Everything in a robot's head is fixed to this one floor. Datum in plan: the neck's axis, mm; the face looks toward -y.

- Below: a carrying cradle, tapped M4 at (±71, ±15); a 0.56 kg depth camera, tapped M3 at (±26, -66); a chin cover with plain M3 holes at (±70, 40) and (±70, -68).
- Above: a visor shell, 222 x 176 with 72 corner radii, centred at y = -14, with plain M3 holes at (±30, 62) and (±30, -90); two cameras, tapped M3 at (±68, -34) and (±68, -54); a hub with plain M4 holes at (±41, -41); a crown on posts, threaded M3 at (±38, 16).
- Cables pass in a bush for a 24 hole at (-8, 34).
- Two M5 screws, 94 below at (20, ±15), are tightened with the plate in place.
- One per year.

The neighbours decide which holes are threaded. Cradle, depth camera, cameras and crown have threads of their own, so they get clearance holes. Visor, chin and hub have plain holes, so the plate carries their threads.

That settles the thickness: 4.76 mm gives an M3 screw nine full turns and an M4 nearly seven, without nuts inside a closed head. The load is small by comparison, since the depth camera weighs only 5.5 N.

The plate is 6061-T6, laser-cut, with threads and small holes made in a jig. Its outline is the visor's own, 222 x 176 mm with 72 mm corners, so the shell stands flush on its edge.

Two 7 mm holes at (20, ±15) let a hex key reach the M5 screws below. The plate can then be built up on the bench with cradle, cameras and chin and fixed to the neck in one go; visor and crown follow.

CAD program (CadQuery, mm):

```python
"""Head plate."""

import cadquery as cq

CLEARANCE = {2: 2.4, 2.5: 2.9, 3: 3.4, 4: 4.5, 5: 5.5, 6: 6.6, 8: 9}  # ISO 273 medium
HEAD_BUSH = {"hole": 24, "bore": 18, "length": 6}  # rubber cable bushes
PLATE = 4.76


def grid_of(centre, xs, ys):
    return [(centre[0] + x, centre[1] + y) for x in xs for y in ys]


def both(value):
    return (-value, value)


GEAR_11 = {"name": "size 11", "length": 22}
FLAG = 0.61
SMALL = {"name": "Small", "plate": 3, "flange": 2.5}


def stack(m):
    """The motor's plate and flange, which lie between a reducer and its link."""
    return m["plate"] + m["flange"]


def spanned(g):
    """From a reducer's input face to its link."""
    return g["length"] + FLAG


DEVICE_EAR = 12
YOKE_X = (-24, -14)
MAST_X = YOKE_X[1] + stack(SMALL) + spanned(GEAR_11)
MAST_THICK = 12
HEAD_Z = 130
CRADLE_HALF = 52
MAST_SCREWS = grid_of((MAST_X + MAST_THICK / 2, 0), [0], both(15))
CRADLE_SCREWS = grid_of((0, 0), both(CRADLE_HALF + 19), both(15))
KINECT_SCREWS = grid_of((0, -66), both(26), [0])  # it hangs by its foot, and so clears the chest at full tilt
HEAD_PLAN = (222, 176, 72)
HEAD_Y = -14
HEAD_FLOOR = (0, HEAD_Y)
VISOR_SCREWS = grid_of(HEAD_FLOOR, both(30), both(76))
CROWN_SCREWS = grid_of(HEAD_FLOOR, both(38), [30])
CHIN_SCREWS = grid_of(HEAD_FLOOR, both(70), both(54))
EYE_X = 68
EYES = grid_of(HEAD_FLOOR, both(EYE_X), [-30])
HEAD_HUB = {"place": (0, HEAD_Y - 27), "length": 70, "width": 36, "height": 24}


def device_screws(d):
    return grid_of(d["place"], both(d["length"] / 2 + DEVICE_EAR / 2), [0])


def eye_screws(eye):
    return grid_of(eye, [0], both(10))


HEAD_CABLE = (-8, HEAD_Y + 48)

plate = (
    cq.Workplane("XY", origin=(0, HEAD_Y, HEAD_Z))
    .rect(HEAD_PLAN[0], HEAD_PLAN[1])
    .extrude(PLATE)
    .edges("|Z")
    .fillet(HEAD_PLAN[2])
)

plate = (
    plate.faces(">Z")
    .workplane(origin=(0, 0, 0))
    .pushPoints([HEAD_CABLE])
    .hole(HEAD_BUSH["hole"])
    .pushPoints(MAST_SCREWS)
    .hole(7)  # for the driver
    .pushPoints(CRADLE_SCREWS)
    .hole(CLEARANCE[4])
    .pushPoints(KINECT_SCREWS + CROWN_SCREWS + [p for eye in EYES for p in eye_screws(eye)])
    .hole(CLEARANCE[3])
    # Threaded holes
    .pushPoints(VISOR_SCREWS + CHIN_SCREWS)
    .hole(3)
    .pushPoints(device_screws(HEAD_HUB))
    .hole(4)
)

result = plate
```
